Rear half of the fin under a drone's tail. It carries rudder, rudder servo and landing skid. Datum: its front joint, and the fuselage axis above.

- Front: butts on the fore fin, 28.5 wide at 50 below the axis and 23.5 at 290 below.
- Top, 50 below: glued into a socket in the tail cone, 10 to 142 aft. Servo lead enters here.
- Rudder hinge line 148 aft; body 16 wide there. Hinges 96 and 236 below, with 4 mm shanks reaching 16 forward.
- Flush servo cover 54 high, 58 long, 1.6 thick, centred 106.5 aft, 166 below, on the left; screws at 44 x 50.
- Skid: 20 mm steel leaf, sloping 11° down aft from a heel 70 aft, 298 below; M4 screws 12 and 34 ahead of the heel. 90 N up, 128 behind the heel. Solid stop needed 133 aft, 302 below.
- Rain. 60 a year.

A hollow streamlined body with hinge, servo and skid seats inside would need a complicated mould. At 60 a year it is printed in PA12 powder and painted.

The sides are 1 mm. A 1.2 mm web 58 aft ties them together, and the rear wall is 3 mm where the hinges pull. Each hinge shank gets a 9 mm boss. The cover lies in a recess on four 7 mm bosses.

At the bottom a keel 16 wide forms the sloping skid seat and the stop. The skid's 90 N acts 128 behind the heel and tries to lever the screws out. Shared by their distance from the heel, that is 90 x 128 x 34 / (34² + 12²) = about 300 N on the front one. Both get threaded inserts in 11 mm bosses.

A spigot 10 high enters the tail cone. A slot through it, 122 x 11, passes the lead and opens both chambers, so loose powder comes out. A 3 mm hole at the bottom drains water.

The model, in FreeCAD:

```python
"""Fin. The front joint is at y = 952 and the fuselage axis at x = 0, z = 0; +y is aft, +x left, +z up."""

import math
import FreeCAD as App
import Part
from FreeCAD import Vector

GLUE = 0.15
CONE_Y = 952
HINGE_GAP = 1
HINGE_HALF = 8
FIN_Z0 = -50
FIN_Z1 = -290
RUDDER_Y = 1100
RUDDER_Z = -166
RUDDER_HINGES = (-70, 70)
FIN_WALL = 1
FIN_ROOT_FOIL, FIN_TIP_FOIL = (790, 385, 0.075, 0, RUDDER_Y - HINGE_GAP, 0, HINGE_HALF), (900, 275, 0.09, 0, RUDDER_Y - HINGE_GAP, 0, HINGE_HALF)
FIN_WEB_YS = (890, 1010)
FIN_SPIGOT_YS = (962, 1094)
SKID_Y, SKID_Z, SKID_SLOPE, SKID_STOP, KEEL_W = 1022, -298, 11, (1085, -302), 16  # the heel of the skid's seat, and the keel's stop that it meets after 26 of travel
SKID_SEAT = 42
SKID_HOLES = [(0, -34), (0, -12)]
HINGE_L = 16
HINGE_HOLES = ((6.5, 2.5), (4.1, 17))
COVER_W = 54
COVER_L = 58
COVER_T = 1.6
COVER_AHEAD = 41.5
COVER_SCREWS = [(x, y) for x in (-22, 22) for y in (-25, 25)]


def curve(points):
    spline = Part.BSplineCurve()
    spline.interpolate(Points=points, Parameters=[float(k) for k in range(len(points))])
    return spline.toShape()


def steps(first, last, count):
    return [first + (last - first) * k / count for k in range(count + 1)]


def foil(section, side, inset=0):
    """Points of one side of a NACA four-digit section, from the nose to the end of the skin."""
    nose, chord, thick, camber, end, rise, half = section
    last = (end - nose) / chord

    def height(u):
        swell = 5 * thick * (0.2969 * u**0.5 - 0.126 * u - 0.3516 * u**2 + 0.2843 * u**3 - 0.1036 * u**4)
        return chord * (camber * (1 - ((u - 0.4) / (0.4 if u < 0.4 else 0.6)) ** 2) + side * swell)

    def point(s):
        return Vector(nose + chord * last * s * s, height(last * s * s) + (rise + side * half - height(last)) * s**4, 0)

    points = [(nose + inset, 0)]
    for s in steps(0, 1, 14)[1:]:
        way = (point(s + 0.001) - point(s - 0.001)).normalize()
        p = point(s) + (Vector(way.y, -way.x, 0) if s < 1 else Vector(0, -1 / way.x, 0)) * (side * inset)
        points.append((p.x, p.y))
    return points


def between(root, tip, share, side, inset=0):
    return [(a[0] + (b[0] - a[0]) * share, a[1] + (b[1] - a[1]) * share) for a, b in zip(foil(root, side, inset), foil(tip, side, inset))]


def fin(z, side, inset=0):
    return between(FIN_ROOT_FOIL, FIN_TIP_FOIL, (z - FIN_Z0) / (FIN_Z1 - FIN_Z0), side, inset)


def height_at(points, y):
    (y0, z0), (y1, z1) = next((a, b) for a, b in zip(points, points[1:]) if b[0] >= y - 1e-6)
    return z0 + (z1 - z0) * (y - y0) / (y1 - y0)


def shifted(place, x, y, z=0):
    return place * App.Placement(Vector(x, y, z), App.Rotation())


def cover_seat(points, hinge_y):
    """Where the servo cover lies flush in the fin's left side: its middle and slope."""
    y = hinge_y - COVER_AHEAD
    front, rear = (height_at(points, y + way * COVER_L / 2) for way in (-1, 1))
    slope = math.degrees(math.atan((rear - front) / COVER_L))
    return App.Placement(Vector(0, y, (front + rear) / 2), App.Rotation(Vector(1, 0, 0), slope))


def post(d, height, places):
    """Cylinders that rise from each place."""
    return [Part.makeCylinder(d / 2, height).transformed(place.toMatrix()) for place in places]


FIN_FRAME = App.Placement(Vector(0, 0, RUDDER_Z), App.Rotation(Vector(0, 1, 0), -90))
FIN_COVER = FIN_FRAME * cover_seat(fin(RUDDER_Z, -1), RUDDER_Y)
SKID_SEAT_AT = App.Placement(Vector(0, SKID_Y, SKID_Z), App.Rotation(Vector(1, 0, 0), -SKID_SLOPE))


def hinge_seats(places):
    """A hole for each hinge's shank, and room for its knuckle; places look along the shank."""
    seats = []
    for d, depth in HINGE_HOLES:
        hole = Part.makeCylinder(d / 2, depth).fuse(Part.makeCone(d / 2, 0, 0.3 * d, Vector(0, 0, depth)))
        seats += [hole.transformed(place.toMatrix()) for place in places]
    return seats


def fin_section(z, inset=0):
    upper, lower = ([Vector(-v, u, z) for u, v in fin(z, side, inset)] for side in (1, -1))
    return Part.Wire([curve(upper), Part.makeLine(upper[-1], lower[-1]), curve(lower)])


def fin_root(y0, y1, inset, height):
    """A block on the fin's root section between two stations."""
    block = Part.Face(fin_section(FIN_Z0, inset)).extrude(Vector(0, 0, height))
    return block.common(Part.makeBox(60, y1 - y0, height + 2, Vector(-30, y0, FIN_Z0 - 1)))


def fin_blade(z0, z1, front, inset=0):
    """The fin between two heights, aft of the front station."""
    blade = Part.makeLoft([fin_section(z, inset) for z in (z0, z1)], True, True)
    return blade.common(Part.makeBox(80, 200, 400, Vector(-40, front, -400)))


def slot(length, width, height, middle):
    """An upright slot along y, from the middle of its bottom."""
    r, h = width / 2, (length - width) / 2
    wire = Part.Wire([
        Part.makeLine(Vector(r, -h, 0), Vector(r, h, 0)),
        Part.Arc(Vector(r, h, 0), Vector(0, h + r, 0), Vector(-r, h, 0)).toShape(),
        Part.makeLine(Vector(-r, h, 0), Vector(-r, -h, 0)),
        Part.Arc(Vector(-r, -h, 0), Vector(0, -h - r, 0), Vector(r, -h, 0)).toShape(),
    ])
    return Part.Face(wire).extrude(Vector(0, 0, height)).translated(middle)


def cover_recess():
    w, l = COVER_W + 0.8, COVER_L + 0.8
    recess = Part.makeBox(w, l, 6, Vector(-w / 2, -l / 2, COVER_T - 6))
    corners = [e for e in recess.Edges if e.BoundBox.ZLength > 5]
    return recess.makeFillet(3.7, corners).transformed(FIN_COVER.toMatrix())


def make_fin():
    hinges = [App.Placement(Vector(0, RUDDER_Y, RUDDER_Z + x), App.Rotation(Vector(1, 0, 0), 90)) for x in RUDDER_HINGES]
    inserts = [shifted(SKID_SEAT_AT, *at) for at in SKID_HOLES]
    toe = SKID_SEAT_AT.multVec(Vector(0, -SKID_SEAT, 0))

    room = fin_blade(FIN_Z0 - 2, FIN_Z1 + 2, CONE_Y + FIN_WALL, FIN_WALL)
    room = room.cut(Part.makeBox(40, 6, 300, Vector(-20, RUDDER_Y - 4, -300)))
    room = room.cut(post(9, HINGE_L + 3, hinges))
    room = room.cut(post(7, 30, [shifted(FIN_COVER, x, y, -3) for x, y in COVER_SCREWS]))
    room = room.cut(post(11, 12, inserts))
    web_h = FIN_Z0 - FIN_Z1 - 30
    room = room.cut(Part.makeBox(40, 1.2, web_h, Vector(-20, FIN_WEB_YS[1] - 0.6, FIN_Z0 - 14 - web_h)))  # shear web

    # a ventral fin
    blade = fin_blade(FIN_Z0, FIN_Z1, CONE_Y)
    spigot = fin_root(FIN_SPIGOT_YS[0] + GLUE, FIN_SPIGOT_YS[1] - GLUE, 1.3 + GLUE, 10)
    # keel: the skid's seat and its stop
    profile = [(toe.y, FIN_Z1 + 1), (toe.y, toe.z), (SKID_Y, SKID_Z), SKID_STOP, (SKID_STOP[0] + 8, FIN_Z1 + 1)]
    outline = Part.makePolygon([Vector(-KEEL_W / 2, y, z) for y, z in profile + profile[:1]])
    keel = Part.Face(outline).extrude(Vector(KEEL_W, 0, 0))
    blade = blade.fuse(spigot).fuse(keel).removeSplitter()

    blade = blade.cut(room)
    blade = blade.cut(slot(FIN_SPIGOT_YS[1] - FIN_SPIGOT_YS[0] - 10, 11, 20, Vector(0, sum(FIN_SPIGOT_YS) / 2, FIN_Z0 - 4)))
    blade = blade.cut(cover_recess())
    blade = blade.cut(post(1.8, 8, [shifted(FIN_COVER, x, y) for x, y in COVER_SCREWS]))
    for seat in hinge_seats(hinges):
        blade = blade.cut(seat)
    blade = blade.cut(post(5, 9, inserts))
    blade = blade.cut(Part.makeCylinder(1.5, 4, Vector(0, CONE_Y + 12, FIN_Z1)))  # drain
    return blade.removeSplitter()


result = make_fin()
Part.show(result)
```
